- Rocking link between a robot's lower arm, its forearm drive and a link rod. Datum: top pivot axis and near bearing's outer face; depths run toward the far side.
- Pivot: two 50 × 90 × 28 mm bearings, outer faces at 0 and 158 mm, in a fork 170 mm wide.
- Elbow axis: 270 mm forward, 235 mm up. Reducer output at 144 mm: 230 mm spigot, 12 M16 on 184 mm, 10 mm locating pin 68 mm forward of the axis. Motor from the near side: flange at 114 mm, 114.3 mm spigot, four M12 on 200 mm.
- Rod pivot: 420 mm behind, 60 mm up. 70 mm pin from the far side, flange at 186 mm, six M8 on 90 mm; rod centred at 72 mm.
- Cable holder on the near side: two M6, 52 mm apart on a line that rises 20° toward the front, centred 92 mm behind and 298 mm up, seat at 0 mm.
- Loads: rod 44 kN at rest, up to twice that in a hard stop; elbow 12.25 kN m.
- 300 a year.

Three axes in one plate-like link, with seats on both faces, call for a casting. Ductile iron takes the rod's pull, and every seat is milled from one of two sides.

At the elbow a 30 mm web stands between the motor's face and the reducer's. Both bolt to it. The motor's torque is slight beside the reducer's 12.25 kN m, which runs on through the cup's wall and the shell to the pivot and the rod. A round cup encloses the motor's front.

The rest is a shell with a 15 mm floor and sides of 18 to 24 mm, thickest at the floor, except the tail. There the casting steps aside to make room for the rod's eye, and the rod pulls about 75 mm beside it: 44 kN × 0.075 m = 3.3 kN m of sideways bending at rest. The tail's web is therefore 45 mm thick between 58 mm rims. Two ribs, 12 mm thick at their free edge, tie the pivot's boss and the lower rim to the motor's pocket, so that the load doesn't bend the open shell.

The cast walls are up to 140 mm deep, and a pattern with straight ones wouldn't leave the sand. They therefore lean by 1.5° along the pivot's axis, which is 3.7 mm in 140 mm: the outside narrows toward the far side, and each hollow toward its floor. No wall is thinner than 15 mm for it. The round through holes come from cores and stay straight.

The part in FreeCAD (millimetres):

```python
"""Elbow carrier. From the top pivot's axis x runs forward and z up; y runs toward the far side, and the near bearing's outer face lies at y = -294."""

import math
import FreeCAD as App
import Part
from FreeCAD import Vector


def ring(count, pcd, start=0.0, centre=(0, 0)):
    """Points evenly spaced on a bolt circle."""
    turns = [math.radians(start + 360 * k / count) for k in range(count)]
    return [(centre[0] + pcd / 2 * math.cos(t), centre[1] + pcd / 2 * math.sin(t)) for t in turns]


def clusters(count, pcd, start, offsets, centre=(0, 0)):
    """Groups of points on a bolt circle."""
    return [p for offset in offsets for p in ring(count, pcd, start + offset, centre)]


def inset(outline, by):
    return [(u, v, r - by) for u, v, r in outline]


ORIGIN = (0, 0)
STOCK, DRAFT = 3, 1.5  # machining stock on castings, and their draft in degrees
LEAD_IN, TOOLING_D = 0.8, 6.6
SNUG = 0.02  # taken off the bore that holds a bearing, N7
PITCH = {3: 0.5, 4: 0.7, 5: 0.8, 6: 1, 8: 1.25, 10: 1.5, 12: 1.75, 16: 2, 20: 2.5}
CLEAR = {3: 3.4, 4: 4.5, 5: 5.5, 6: 6.6, 8: 9, 10: 11, 12: 13.5, 16: 17.5, 20: 22}
SINK = {4: 8.5, 5: 9.5, 6: 11, 8: 15, 10: 18, 12: 21, 16: 26, 20: 36}
DOWEL_D, DOWEL_IN = 10, 10  # a dowel stands so deep in each of its two pieces
ZERO_D, ZERO_DEPTH = 6, 8  # a reamed hole on each side of an axis takes the gauge that sets its zero
ROD_OFFSET = (-420, 60)  # from each pivot of the lower arm to that of the link rod
ELBOW = (270, 235)  # axis 3 from the top pivot
BIG_SPIGOT, BIG_PCD, BIG_SCREW = 114.3, 200, 12  # 7.5 kW, 48 N m
RV3_OUTPUT, RV3_OUTPUT_M = 230, 16
RV3_OUTPUT_HOLES = clusters(4, 184, 0, (-18, 0, 18))
RV3_DOWEL = (68, 0)
PLUG_M, PLUG_DEPTH = 10, 13  # grease plugs, two to a gear room
PIVOT_BEARING_OUTSIDE, PIVOT_BEARING_WIDTH = 90, 28  # 22210, sealed
ROD_BEARING_WIDTH = 40  # NNF 5010: its two rows keep the rod from rolling
PIVOT_HOUSING_D = PIVOT_BEARING_OUTSIDE - SNUG
PIVOT_FACE = -336
CLAMP_HOLES = 52
PIN_D = 70
PIN_BODY = 68
ROD_PIN_SCREW, ROD_PIN_HOLES, ROD_PIN_BODY = 8, ring(6, 90, 30), 94
ROD_Y = (PIVOT_FACE + ROD_PIN_BODY, PIVOT_FACE + ROD_PIN_BODY + ROD_BEARING_WIDTH)  # both bearings of the rod lie in this plane, so its pull has no side thrust
EARS_Y = (-362, -68)  # outer faces of the lower arm's fork
LUG_Y = (EARS_Y[0] + PIN_BODY, EARS_Y[1] - PIN_BODY)
CUP_D = 314
CARRIER = [(0, 0, 88), (215, -47, -125), (*ELBOW, CUP_D / 2), (-50, 225, 120), (-240, 185, 95), (*ROD_OFFSET, 64), (-205, -30, -92)]
CARRIER_POCKET = [(*ELBOW, 136), (0, 250, 62)]
CARRIER_Y, CARRIER_WALL = (-290, -150), 15
CARRIER_SLOPE = [(-125, -310, 0), (-125, -290, 0), (-345, -170, 0), (-520, -170, 0), (-520, -310, 0)]  # seen from above: room for the rod's eye
TAIL_Y, TAIL_WEB_Y = -112, -125
TAIL_IN = 1.5  # the tail's far edge lies so far within the shell's outline: 1 for its draft, and a step of 0.5
CARRIER_TAIL = [(-140, -160, 0), (-140, CARRIER_Y[1], 0), (-290, TAIL_Y + 2, 0), (-520, TAIL_Y + 2, 0), (-520, -160, 0)]
CARRIER_WEB = [(-235, -220, 0), (-335, TAIL_WEB_Y, 0), (-520, TAIL_WEB_Y, 0), (-520, -220, 0)]
CARRIER_HUB_D, CARRIER_RIBS, CARRIER_RIB_T = 160, [((-205, 69), (10, 168)), (ORIGIN, (65, 152))], 12  # they tie the pivot's boss and the lower rim to the motor's pocket
RV3_Y, MOTOR3_Y = -150, -180
REAR_LUG_Y = (ROD_Y[1] + 24, ROD_Y[1] + ROD_PIN_BODY)
CUP_HOLES_Y, CUP_PLUG_ANGLE, ELBOW_ZERO_ANGLE = -162, 31.5, -23  # the grease way runs between the reducer's bolts and the motor's
SLOPE_HOLES = [(-221, 169), (-201, 109), (-168, 104)]
CARRIER_TOOLING = [(-25, 250), (55, 215), (55, 285), (-110, 200), (-110, 130)]
CARRIER_CLAMP = ((-92, 298), 20)
# kind, side, centre, diameter, floor, mouth
CARRIER_SEATS = [
    ("face", "-Y", ORIGIN, 150, LUG_Y[0], LUG_Y[0] - STOCK),
    ("face", "-Y", CARRIER_CLAMP[0], 90, LUG_Y[0], LUG_Y[0] - STOCK),
    ("fit", "-Y", ORIGIN, PIVOT_HOUSING_D, LUG_Y[0] + PIVOT_BEARING_WIDTH, LUG_Y[0]),
    ("bore", "-Y", ELBOW, 240, MOTOR3_Y, MOTOR3_Y - STOCK),
    ("face", "Y", ROD_OFFSET, 130, REAR_LUG_Y[1], REAR_LUG_Y[1] + STOCK),
    ("fit", "Y", ROD_OFFSET, PIN_D, REAR_LUG_Y[0] - 1, REAR_LUG_Y[1]),
    ("face", "Y", ORIGIN, 150, LUG_Y[1], LUG_Y[1] + STOCK),
    ("fit", "Y", ORIGIN, PIVOT_HOUSING_D, LUG_Y[1] - PIVOT_BEARING_WIDTH, LUG_Y[1]),
    ("face", "Y", ELBOW, 290, RV3_Y + 3, RV3_Y + 3 + STOCK),
    ("fit", "Y", ELBOW, RV3_OUTPUT, RV3_Y, RV3_Y + 3),
    ("fit", "Y", ELBOW, BIG_SPIGOT, MOTOR3_Y - 1, RV3_Y),
]


def spot(side, at, h):
    """The point at (u, v) across an axis, and h along it."""
    return Vector(at[0], h, at[1]) if side[-1] == "Y" else Vector(at[0], at[1], h)


def sign(side):
    return -1 if side[0] == "-" else 1


def on_rim(centre, angle, y, r):
    """The place of a piece whose own z points out of a wall that is round about y."""
    t = math.radians(angle)
    out = Vector(math.cos(t), 0, math.sin(t))
    return App.Placement(spot("Y", centre, y) + out * r, App.Rotation(Vector(0, 0, 1), out))


def tangents(outline):
    """For each circle of an outline: where the line before it arrives, the middle of its arc, and where the next line leaves."""
    normals = []
    for (u0, v0, r0), (u1, v1, r1) in zip(outline, outline[1:] + outline[:1]):
        normals.append(math.atan2(v1 - v0, u1 - u0) - math.acos((r0 - r1) / math.hypot(u1 - u0, v1 - v0)))
    arcs = []
    for (u, v, r), a, b in zip(outline, normals[-1:] + normals, normals):
        sweep = (b - a) % math.tau if r >= 0 else -((a - b) % math.tau)
        arcs.append([(u + r * math.cos(t), v + r * math.sin(t)) for t in (a, a + sweep / 2, b)])
    return arcs


def sketch(side, outline, h):
    """The wire of an outline."""
    arcs, edges = [[spot(side, p, h) for p in arc] for arc in tangents(outline)], []
    for arc, following in zip(arcs, arcs[1:] + arcs[:1]):
        if (arc[0] - arc[2]).Length > 1e-6:
            edges.append(Part.Arc(*arc).toShape())
        edges.append(Part.LineSegment(arc[2], following[0]).toShape())
    return Part.Wire(edges)


def softened(solid, near=0, far=0):
    """Rounds the rims of a prism along y: one radius for the near and one for the far end."""
    for end, radius in ((min, near), (max, far)):
        if radius:
            face = end(solid.Faces, key=lambda f: f.CenterOfMass.y)
            solid = solid.makeFillet(radius, face.Edges)
    return solid


def slab(side, outline, h0, h1):
    return Part.Face(sketch(side, outline, h0)).extrude(spot(side, ORIGIN, h1 - h0))


def disc(side, at, d, h0, h1):
    return Part.makeCylinder(d / 2, abs(h1 - h0), spot(side, at, min(h0, h1)), spot(side, ORIGIN, 1))


def drafted(outline, h0, h1, true, way=1):
    """A prism along y that narrows toward the far side, or with way = -1 toward the near one. Its outline holds at the height "true". One circle gives a cone."""
    ends = [inset(outline, way * (h - true) * math.tan(math.radians(DRAFT))) for h in (h0, h1)]
    if len(outline) == 1:
        base, axis = spot("Y", outline[0], h0), Vector(0, 1, 0)
        cone = Part.makeCone(ends[0][0][2], ends[1][0][2], h1 - h0, base, axis)
        cone.rotate(base, axis, 90)  # the seam points down, clear of the pockets
        return cone
    return Part.makeLoft([sketch("Y", end, h) for end, h in zip(ends, (h0, h1))], True, True)


def boss(outline, h0, h1, edge=0):
    """Stands out of both faces of a wall, and narrows both ways from the middle of its length. Its near rim may be rounded."""
    middle = (h0 + h1) / 2
    return [softened(drafted(outline, h0, middle, h0, -1), edge), drafted(outline, middle, h1, h1)]


def drill(side, points, d, h0, h1):
    return [disc(side, p, d, h0, h1) for p in points]


def tap(side, points, m, face, depth, through=False):
    """Tapped holes; a blind one is drilled three pitches deeper."""
    holes = drill(side, points, m, face + sign(side) * LEAD_IN, face - sign(side) * depth)
    if not through:
        holes += drill(side, points, round(m - PITCH[m] + 0.01, 1), face, face - sign(side) * (depth + 3 * PITCH[m]))
    return holes


def reamer_drill(d):
    return d - (0.2 if d <= 13 else 0.5)


def dowel_holes(side, points, d, face, depth):
    """Reamed holes, drilled 1 mm deeper."""
    return (drill(side, points, d, face + sign(side) * LEAD_IN, face - sign(side) * depth)
            + drill(side, points, reamer_drill(d), face, face - sign(side) * (depth + 1)))


def dowel_seats(side, points, face):
    return dowel_holes(side, points, DOWEL_D, face, DOWEL_IN + 1)


def zero_holes(side, points, face):
    return dowel_holes(side, points, ZERO_D, face, ZERO_DEPTH)


def grease_ways(side, points, face, length):
    """Each has a plug's thread at its mouth."""
    return (tap(side, points, PLUG_M, face, PLUG_DEPTH, through=True)
            + drill(side, points, PLUG_M - PITCH[PLUG_M], face, face - sign(side) * length))


def slanted(places, holes, *sizes, **more):
    """One of the holes at each place on a round or slanted face."""
    return [hole.transformed(place.toMatrix()) for place in places for hole in holes("Z", [ORIGIN], *sizes, **more)]


def tooling_holes(side, points, face, depth):
    """They hold a large casting on the machine's table."""
    return drill(side, points, TOOLING_D, face, face - sign(side) * depth)


def screw_holes(side, points, m, seat, far, sunk):
    """Clearance holes from the heads' seat to the far face, counterbored where the heads are sunk."""
    return drill(side, points, CLEAR[m], seat, far) + drill(side, points, SINK[m], seat, seat + sign(side) * sunk)


def machine(casting, seats):
    """Cuts a casting's seats."""
    for kind, side, centre, d, floor, mouth in seats:
        up, r = sign(side), d / 2
        deep = abs(mouth - floor)
        base, axis = spot(side, centre, floor), spot(side, ORIGIN, up)
        if kind == "fit":
            tool = Part.makeCylinder(r, deep - LEAD_IN, base, axis)
            tool = tool.fuse(Part.makeCone(r, r + LEAD_IN, LEAD_IN, base + axis * (deep - LEAD_IN), axis))
        else:
            tool = Part.makeCylinder(r, deep + 1, base, axis)
        casting = casting.cut(tool)
    return casting


def moved(points, to):
    return [(u + to[0], v + to[1]) for u, v in points]


def clamp_holes(at, slope):
    return ring(2, CLAMP_HOLES, slope, at)


def elbow_carrier_casting():
    near, far = CARRIER_Y
    slope = slab("Z", CARRIER_SLOPE, -150, 450)
    room = drafted(inset(CARRIER, TAIL_IN + CARRIER_WALL), near + CARRIER_WALL, TAIL_Y + 10, TAIL_Y, -1)
    room = room.cut(slope.translated(Vector(4, CARRIER_WALL, 0))).cut(slab("Z", CARRIER_WEB, -150, 450))
    for core in (
        drafted(inset(CARRIER_POCKET, -CARRIER_WALL - 2), -320, -100, far),
        drafted([(*ORIGIN, CARRIER_HUB_D / 2)], -320, -100, far),
        drafted([(*ROD_OFFSET, 61)], -320, -100, TAIL_Y),
    ):
        room = room.cut(core)

    pocket = softened(drafted(CARRIER_POCKET, -310, MOTOR3_Y + 6, near), 0, 10)
    carrier = softened(drafted(CARRIER, near, far, far).cut(pocket).Solids[0], 9, 4)
    tail = softened(drafted(inset(CARRIER, TAIL_IN), far - 10, TAIL_Y, TAIL_Y), 0, 3)
    carrier = carrier.fuse(tail.common(slab("Z", CARRIER_TAIL, -150, 450))).removeSplitter()
    carrier = carrier.cut(slope)
    carrier = carrier.cut(room.Solids)

    ribs = [drafted([(*end, CARRIER_RIB_T / 2) for end in rib], near + CARRIER_WALL - 1, far, far) for rib in CARRIER_RIBS]
    for pieces in (
        [rib.cut(slope.translated(Vector(0, 5, 0))) for rib in ribs],
        boss([(*ORIGIN, 70)], LUG_Y[0] - STOCK, LUG_Y[1] + STOCK),
        boss([(*ROD_OFFSET, 59)], REAR_LUG_Y[0], REAR_LUG_Y[1] + STOCK, 4),
        boss([(*p, 12) for p in clamp_holes(*CARRIER_CLAMP)], LUG_Y[0] - STOCK, -268),
        [drafted([(*ELBOW, 118)], MOTOR3_Y - STOCK, MOTOR3_Y + 10, MOTOR3_Y, -1), drafted([(*ELBOW, 140)], far - 5, RV3_Y + 3 + STOCK, RV3_Y + 3)],
    ):
        carrier = carrier.fuse(pieces).removeSplitter()
    return carrier.cut([disc("Y", at, d, -320, -100) for at, d in ((ORIGIN, 78), (ROD_OFFSET, PIN_D - 2 * STOCK), (ELBOW, 108), ((108, 78), 30))])


def on_slope(x, z):
    """A place on the carrier's slanted face."""
    (x0, y0, _), (x1, y1, _) = CARRIER_SLOPE[1:3]
    point = Vector(x, y0 + (y1 - y0) * (x - x0) / (x1 - x0), z)
    return App.Placement(point, App.Rotation(Vector(0, 0, 1), Vector(y0 - y1, x1 - x0, 0)))


AT_CUP_PLUG = on_rim(ELBOW, CUP_PLUG_ANGLE, CUP_HOLES_Y, CUP_D / 2)

carrier = machine(elbow_carrier_casting(), CARRIER_SEATS)
for holes in (
    tooling_holes("-Y", CARRIER_TOOLING[:3], MOTOR3_Y + 6, 26),
    tooling_holes("-Y", CARRIER_TOOLING[3:], CARRIER_Y[0], 17),
    screw_holes("-Y", moved(RV3_OUTPUT_HOLES, ELBOW), RV3_OUTPUT_M, MOTOR3_Y + 17, RV3_Y + 1, 18),
    tap("Y", ring(4, BIG_PCD, 45, ELBOW), BIG_SCREW, RV3_Y, 31, through=True),
    tap("-Y", clamp_holes(*CARRIER_CLAMP), 6, LUG_Y[0], 13),
    tap("Y", moved(ROD_PIN_HOLES, ROD_OFFSET), ROD_PIN_SCREW, REAR_LUG_Y[1], 25),
    dowel_seats("Y", moved([RV3_DOWEL], ELBOW), RV3_Y),
    slanted([AT_CUP_PLUG], grease_ways, 0, (CUP_D - BIG_SPIGOT) / 2 + 1),
    slanted([on_rim(ELBOW, ELBOW_ZERO_ANGLE, CUP_HOLES_Y, CUP_D / 2)], zero_holes, 0),
    slanted([on_slope(*p) for p in SLOPE_HOLES], tap, 6, 0, CARRIER_WALL + 1, through=True),
):
    carrier = carrier.cut(holes)

result = carrier.removeSplitter()
Part.show(result)
```
